Four thin copper cups form the fixed electrode of a vacuum capacitor. This plate carries them on the live terminal. Datum: the terminal's end face, z = 0, positive toward the cups' open ends.

- Terminal: hollow, 19 mm bore flaring to a flat ring from 24 to 31 mm diameter. Outside that it rounds off at 2.4 mm radius into a skirt 35 mm across. The plate must centre on it.
- Cups: floors 0.4 mm thick, stacked one in the next. The first is 50.8 mm outside with a 1.2 mm corner and a 17.8 mm hole; the other three have 16.1 mm holes. All must sit concentric within 0.1 mm.
- Every pocket, and the hollow terminal, must open to the vacuum.
- Current 50 A RMS at 13.56 MHz; cups joined to the plate in a furnace at 780 °C, the terminal afterwards at 705 °C.
- Outside diameter at most 53 mm, to pass a glass mouth.
- Quantity: 1,500 a year.

The plate has to locate five pieces by its own shape, because nothing can be adjusted in the furnace. I draw it from 0.8 mm oxygen-free copper, which conducts well and gives off little gas.

A 16 mm boss in the middle centres the three cups with 16.1 mm holes. The radius at its foot is 0.4 mm, the thickness of the first cup's floor, so that it ends below the lowest of these. A radius of 0.8 mm would catch the edge of that cup's hole by 0.06 mm and hold the cup 0.12 mm off the first cup's floor, too wide a gap for a sound braze. A second press stroke sharpens the foot, since drawing over so tight an edge could tear the sheet. The first cup clears the boss and sits in a rim of 50.9 mm bore instead. The rim rises to z = 9 and makes the plate 52.5 mm across. Its inside corner has the cup's own 1.2 mm radius, so the floor lies flat.

On the terminal side a ring-shaped bead, about 1.3 mm deep, drops round the rounded edge of the skirt and centres the plate there.

A 10 mm hole through the boss opens the hollow terminal. Three 2 mm holes beside the boss vent the pocket under the cups' feet, and three more vent the bead, which the first cup's floor covers.

The part in CadQuery (millimetres):

```python
"""Fixed plate."""

import math

import cadquery as cq

BRAZE_PLAY = 0.1
CAN_D = 50.8
RIM_H = 9
SHEET = 0.8
FOIL = 0.4
BOSS_D, BOSS_H, PUMP_D = 16, 2.6, 10  # middle of the fixed plate
BEAD_R, BEAD_W, BEAD_H = 19.4, 3, 1.5  # its bead
VENT_D, VENT_N, VENT_OFF = 2, 3, 1.5  # vents: diameter, number in each ring, inner ring's distance from the boss
FIXED_PLATE = [(PUMP_D / 2, SHEET + BOSS_H), (BOSS_D / 2, SHEET + BOSS_H, 2 * SHEET), (BOSS_D / 2, SHEET, FOIL),  # the foot's radius ends below the second cup
               (BEAD_R - BEAD_W, SHEET, 3), (BEAD_R, SHEET - BEAD_H, 2), (BEAD_R + BEAD_W, SHEET, 2.4),
               ((CAN_D + BRAZE_PLAY) / 2, SHEET, 3 * FOIL), ((CAN_D + BRAZE_PLAY) / 2, RIM_H)]
FIXED_VENTS = [(BOSS_D / 2 + VENT_OFF, 180), (BEAD_R, 0)]  # radius, start angle


def drawn(points, t=SHEET):
    """Sheet of thickness t that lies on a punch-side line."""
    ends = [cq.Vector(*p[:2]) for p in points]
    normals = [cq.Vector(0, 0, 1).cross(b - a).normalized() for a, b in zip(ends, ends[1:])]

    # bends: centre, radius (negative for a right turn), normals at start, middle and end
    bends = []
    for (x, z, radius), n1, n2 in zip(points[1:-1], normals, normals[1:]):
        r = math.copysign(radius, n1.cross(n2).z)
        centre = cq.Vector(x, z) + (n1 + n2) * (r / (1 + n1.dot(n2)))
        bends.append((centre, r, (n1, (n1 + n2).normalized(), n2)))

    # punch side, outwards
    profile = cq.Workplane("XZ").moveTo(*points[0])
    for centre, r, directions in bends:
        start, middle, end = [(centre - n * r).toTuple()[:2] for n in directions]
        profile = profile.lineTo(*start).threePointArc(middle, end)
    profile = profile.lineTo(*points[-1])

    # die side, back inwards
    profile = profile.lineTo(*(ends[-1] - normals[-1] * t).toTuple()[:2])
    for centre, r, directions in reversed(bends):
        end, middle, start = [(centre - n * (r + t)).toTuple()[:2] for n in directions]
        profile = profile.lineTo(*start).threePointArc(middle, end)
    profile = profile.lineTo(*(ends[0] - normals[0] * t).toTuple()[:2]).close()

    return profile.revolve(360, (0, 0, 0), (0, 1, 0))


result = drawn(FIXED_PLATE)
for radius, start_angle in FIXED_VENTS:
    vents = (
        cq.Workplane("XY")
        .polarArray(radius, start_angle, 360, VENT_N)
        .circle(VENT_D / 2)
        .extrude(RIM_H, both=True)
    )
    result = result.cut(vents)
```
